An elastic behind the thigh pulls on a cuff worn just above the knee. The cuff's cloth shell needs a lining that grips the leg and doesn't chafe.

- Shell, inside: 63 mm radius round the leg, with a flat about 32 mm wide behind it and a 30° opening in front. Its two ends run 6 mm straight.
- From the shell's lower edge as datum, it is 77.5 mm tall at the sides and rises to 115.5 mm over the middle 44 mm at the back, where the elastic's tab is sewn on.
- A binding tape folds 4 mm over the shell's edge and must catch the lining too.
- Pull on the cuff: up to 166 N, up the back of the thigh.
- It has to bend with the shell as the cuff is opened and closed.
- Sweat; 4,000 a year.

The pull has to pass into the leg as friction, so the liner covers almost the whole shell. Its flat blank is about 360 mm long and 73.5 mm tall at the sides. That area alone brings 166 N down to about 6 kPa of shear.

Foam 5 mm thick cushions the leg and still bends with the cloth when the cuff is opened. At the back it rises with the shell to 113.5 mm, so there is padding behind the tab, where the pull comes in.

The bottom edge stays 2 mm inside the shell's, and so does the top edge at the sides and over the peak. On the slopes between, the foam's shorter way round brings its edge out, until it lies flush with the shell's about 40 mm from the middle. The binding reaches 4 mm in, so it catches at least 2 mm of foam all round. The blank is cut flat on a steel-rule die and glued into the shell.

CAD program (CadQuery, mm):

```python
"""Cuff liner, folded as worn. The origin lies at one end, in the middle of the foam's thickness; y runs up the leg from 0.5 below the shell's lower edge, and z points toward the leg.
Plate, shoe, belt and pouch are other pieces of the product, and their sizes don't shape the liner."""

import math
import cadquery as cq

BIND_T = 0.5
BOUND_END = 6  # the straight end of a belt pad or cuff
CUFF_R, CUFF_T = 65, 2
LINER_T, LINER_INSET = 5, 2
CUFF_BLEND, CUFF_BLEND_R, CUFF_OPEN = 28, 20, 15  # the blend from the flat under the tab, and half the opening in degrees
CUFF_PEAK, CUFF_SIDE = [(22, 116, 6), (48, 92, 60), (88, 78, 60)], 78


def sin(degrees):
    return math.sin(math.radians(degrees))


def cos(degrees):
    return math.cos(math.radians(degrees))


def both_halves(right):
    """The corners of an outline that is symmetric about x = 0."""
    return [*right, *((-x, y) for x, y in reversed(right))]


def allowance(angle, radius):
    """The length of the liner's middle in a bend whose outer face has that radius."""
    return math.radians(angle) * (radius - LINER_T / 2)


def through(angle, radius):
    """From the start of a bend to a place so many degrees round it."""
    centre = radius - LINER_T / 2
    return cq.Location((0, 0, centre), (0, 1, 0), -angle) * cq.Location((0, 0, -centre))


CUFF_MID = CUFF_R - CUFF_T / 2
CUFF_FLAT = (CUFF_MID - CUFF_BLEND_R - CUFF_T / 2) * sin(CUFF_BLEND) - LINER_T * cos(CUFF_BLEND)
BLEND = (CUFF_BLEND, CUFF_BLEND_R)
ROUND = (180 - CUFF_BLEND - CUFF_OPEN, CUFF_R - CUFF_T)
LINER_WAY = [(BOUND_END, ROUND), (LINER_T, BLEND), (2 * CUFF_FLAT, BLEND), (LINER_T, ROUND), (BOUND_END, None)]  # straight, bend
half_length = CUFF_FLAT + allowance(*BLEND) + LINER_T + allowance(*ROUND) + BOUND_END

# The flat blank, with x = 0 in its middle
low = LINER_INSET + BIND_T
edge = [(half_length, low), (half_length, CUFF_SIDE - LINER_INSET), *((x, z - LINER_INSET) for x, z, _ in reversed(CUFF_PEAK))]
blank = cq.Workplane("XY", origin=(0, 0, -LINER_T / 2)).polyline(both_halves(edge)).close().extrude(LINER_T)
for x, _, r in CUFF_PEAK:
    blank = blank.edges("|Z").filter(lambda e: abs(abs(e.Center().x) - x) < 0.01).fillet(r)


def section(at):
    """The blank's cross-section at x = at, drawn in the YZ plane."""
    cut = blank.val().intersect(cq.Edge.makeLine(cq.Vector(at, 0, 0), cq.Vector(at, 150, 0)))
    high = max(v.Y for v in cut.Vertices())
    under, over = -LINER_T / 2, LINER_T / 2
    return cq.Wire.makePolygon([cq.Vector(0, y, z) for y, z in ((low, under), (high, under), (high, over), (low, over))], close=True)


# Each flat is cut from the blank, each bend lofted
liner = cq.Workplane("XY")
place, at = cq.Location((0, 0, 0)), -half_length
for straight, bend in LINER_WAY:
    strip = cq.Workplane("XY").box(straight, 300, 2 * LINER_T, centered=(False, True, True)).translate((at, 0, 0))
    flat = blank.intersect(strip).val().moved(place * cq.Location((-at, 0, 0)))
    liner = liner.union(cq.Workplane(obj=flat))
    place, at = place * cq.Location((straight, 0, 0)), at + straight
    if bend:
        angle, radius = bend
        span, steps = allowance(angle, radius), round(angle / 4)
        sections = [section(at + span * k / steps).moved(place * through(angle * k / steps, radius)) for k in range(steps + 1)]
        liner = liner.union(cq.Workplane(obj=cq.Solid.makeLoft(sections)))
        place, at = place * through(angle, radius), at + span

result = liner
```
